Please design the floor of a small walking robot's body; it carries both hip servos and the power supply. Datum: middle of its underside; y rear, z up.

It fits a shell opening of 56 x 59 mm, R6 corners, with a stop at z = 4 and M3 threads above that at (0, -24.5) and (3, 24.5). Inside, there is room up to z = 70.

Hip servos: shafts down at (±19.5, -5), cases 12.2 wide, from y = -11.1 to 11.7 and up to z = 15.9. Their ears bear on the underside, with holes at y = -13.6 and 14.2. The leads leave the front end at z = 13. Stall torque is 0.18 N m.

It also carries two cell holders, 52 x 24.5 x 12 mm, near the middle for balance, each on two 3 mm screws set diagonally, 24 mm apart along it and 11.5 across; two modules, 15.3 x 12.7 and 15.2 x 15.2 mm; a snap-in switch (13.5 x 8.5 mm, 1.4 mm panel); and an M8 charging socket with 7.3 mm flats. Two servo plugs, 7.6 x 2.5 mm, come up from below, and the wires need an anchor. We build 20 a year.

One PLA print does all of this, with the underside on the bed so that the servo ears seat on a flat face. The plate is 55.6 x 58.6 x 4 mm, 0.2 mm clear of the shell all round.

A closed window would catch the servo's lead, so both windows are open to the sides and the servo slides in. Stall torque puts 180 / 27.8 = 6.5 N on each ear screw, which is little for the plate.

Between the servo cases 26.8 mm is free, enough for a 24.5 mm holder on end. A web 7 mm thick and 22 wide therefore stands in the middle, with a holder on each face. Their screws use separate holes, so they can't meet.

Above the servos a fin grows out of the web at 45 degrees, without supports, and holds the modules in 0.8 mm deep nests. A slotted lug on the other side takes a cable tie. The plate is thinned to 1.4 mm at the switch's snaps, the socket's hole has two flats against turning, and a 12 x 4 mm slot passes the plugs.

The part in build123d (millimetres):

```python
"""Base."""

from build123d import *

PLAY = 0.2  # a printed piece round what it takes
M2_CLEAR, M3_CLEAR = 2.3, 3.4
LEAD_IN = 0.4  # chamfer where a piece or a wire goes in
ON_FLOOR = (Align.CENTER, Align.CENTER, Align.MIN)
SERVO_L, SERVO_W = 22.8, 12.2
SERVO_AXIS = 6.1  # from the nearer end
SERVO_MID = SERVO_AXIS - SERVO_L / 2
EAR_PITCH = 27.8
EAR_HOLES = [SERVO_MID - EAR_PITCH / 2, SERVO_MID + EAR_PITCH / 2]
HIP_X, HIP_Y = 19.5, -5
HEAD_W = 60
HEAD_D = 63
HEAD_CORNER = 8
WALL = 2
HEAD_SCREWS = [(0, -24.5), (3, 24.5)]  # from below, where a driver passes between the feet; the offset lets the head fit one way only
HEAD_SCREW_SINK = 6.72
BASE_T = 4
BASE_W, BASE_D = HEAD_W - 2 * (WALL + PLAY), HEAD_D - 2 * (WALL + PLAY)
WINDOW_PLAY, WINDOW_RUN = 0.5, 4
PASSAGE_W, PASSAGE_L, PASSAGE_Y = 12, 4, -18
WEB_W, WEB_T, WEB_H, WEB_PILOT = 22, 7, 44, 2.3  # carries the cell holders
GUSSET_Z = 15  # fin and lug grow out of the web from here, at 45 degrees over the hip servos
FIN_X, FIN_T, FIN_W, FIN_TOP, FIN_NEST = -15.6, 3, 20, 60, 0.8  # carries the two supply modules
LUG_X, LUG_TOP, LUG_BAR, LUG_SLOT = 17, 26.2, 2.5, (1.6, 3.2)  # the base's wires are tied to it
HOLDER_L = 52
CELL_PITCH = 11.5
HOLDER_HOLES = [(-12, -CELL_PITCH / 2), (12, CELL_PITCH / 2)]
HOLDER_Z = BASE_T + HOLDER_L / 2
SWITCH_AT, SWITCH_CUT, SWITCH_PANEL = (-18.3, 22), (13.5, 8.5), 1.4
STEP_UP_L, STEP_UP_W, STEP_UP_Z = 15.3, 12.7, 51
CUT_OFF_L, CUT_OFF_Z = 15.2, 34.5
CHARGE_AT = (18, 22)
CHARGE_NECK = 8
CHARGE_FLATS = 7.3


def nest(floor, length, width, depth):
    """The room that centres a board: its floor has the board's size, and its sides open at 45 degrees as a lead-in."""
    with BuildPart(mode=Mode.PRIVATE) as room:
        with BuildSketch(floor):
            Rectangle(length + 2 * PLAY, width + 2 * PLAY)
        with BuildSketch(floor.offset(depth)):
            Rectangle(length + 2 * (PLAY + depth), width + 2 * (PLAY + depth))
        loft()
    return room.part


def on_fin(z):
    """The floor of a module's nest in the fin."""
    return Plane((FIN_X + FIN_NEST, 0, z), (0, -1, 0), (-1, 0, 0))


with BuildPart() as base:
    with BuildSketch():
        RectangleRounded(BASE_W, BASE_D, HEAD_CORNER - WALL - PLAY)
    extrude(amount=BASE_T)
    with BuildSketch():  # the windows are open to the sides, so that a servo slides in with its lead above the plate
        for side in (-1, 1):
            with Locations((side * (HIP_X + WINDOW_RUN / 2), HIP_Y - SERVO_MID)):
                Rectangle(SERVO_W + WINDOW_PLAY + WINDOW_RUN, SERVO_L + WINDOW_PLAY)
        with Locations((0, PASSAGE_Y)):
            SlotOverall(PASSAGE_W, PASSAGE_L)
    extrude(amount=BASE_T, mode=Mode.SUBTRACT)
    chamfer(base.edges().filter_by(Plane.XY), LEAD_IN)
    with BuildSketch():
        with Locations(*[(side * HIP_X, HIP_Y - x) for side in (-1, 1) for x in EAR_HOLES]):
            Circle(M2_CLEAR / 2)
        with Locations(SWITCH_AT):
            Rectangle(*SWITCH_CUT)
    extrude(amount=BASE_T, mode=Mode.SUBTRACT)
    with BuildSketch():  # two flats keep the charging socket from turning
        with Locations(CHARGE_AT):
            Circle(CHARGE_NECK / 2 + PLAY)
            Rectangle(2 * CHARGE_NECK, CHARGE_FLATS + 2 * PLAY, mode=Mode.INTERSECT)
    extrude(amount=BASE_T, mode=Mode.SUBTRACT)
    with Locations(*[Location((x, y, 0), (180, 0, 0)) for x, y in HEAD_SCREWS]):
        CounterSinkHole(M3_CLEAR / 2, HEAD_SCREW_SINK / 2, BASE_T, counter_sink_angle=90)
    with Locations((*SWITCH_AT, SWITCH_PANEL)):  # thinned for the switch's snap wedges
        Box(SWITCH_CUT[0] + 2.4, SWITCH_CUT[1] - 2, BASE_T, align=ON_FLOOR, mode=Mode.SUBTRACT)
    edge, top = WEB_W / 2, BASE_T + WEB_H
    lug_low, fin_low = GUSSET_Z + LUG_X - edge, GUSSET_Z - FIN_X - edge
    with BuildSketch(Plane.XZ):  # the web, with the lug on its left and the fin's root on its right
        lug = [(edge, GUSSET_Z), (LUG_X, lug_low), (LUG_X, LUG_TOP), (edge, LUG_TOP)]
        Polygon((-edge, BASE_T), (edge, BASE_T), *lug, (edge, top - 3), (edge - 3, top), (FIN_X, top), (FIN_X, fin_low), (-edge, GUSSET_Z), align=None)
        with Locations(*[(side * y, HOLDER_Z - x) for x, y in HOLDER_HOLES for side in (-1, 1)]):
            Circle(WEB_PILOT / 2, mode=Mode.SUBTRACT)
    extrude(amount=WEB_T / 2, both=True)
    with Locations((LUG_X - LUG_BAR - LUG_SLOT[0] / 2, 0, GUSSET_Z)):  # for the tie
        Box(*LUG_SLOT, LUG_TOP, align=ON_FLOOR, mode=Mode.SUBTRACT)
    with BuildSketch(Plane.YZ.offset(FIN_X)):  # the fin
        Polygon((0, fin_low), (WEB_T / 2, fin_low), (FIN_W / 2, fin_low + (FIN_W - WEB_T) / 2), (FIN_W / 2, FIN_TOP), (0, FIN_TOP), align=None)
        mirror(about=Plane.YZ)
    extrude(amount=FIN_T, dir=(1, 0, 0))
    add(nest(on_fin(STEP_UP_Z), STEP_UP_L, STEP_UP_W, FIN_NEST), mode=Mode.SUBTRACT)
    add(nest(on_fin(CUT_OFF_Z), CUT_OFF_L, CUT_OFF_L, FIN_NEST), mode=Mode.SUBTRACT)

result = base.part
```
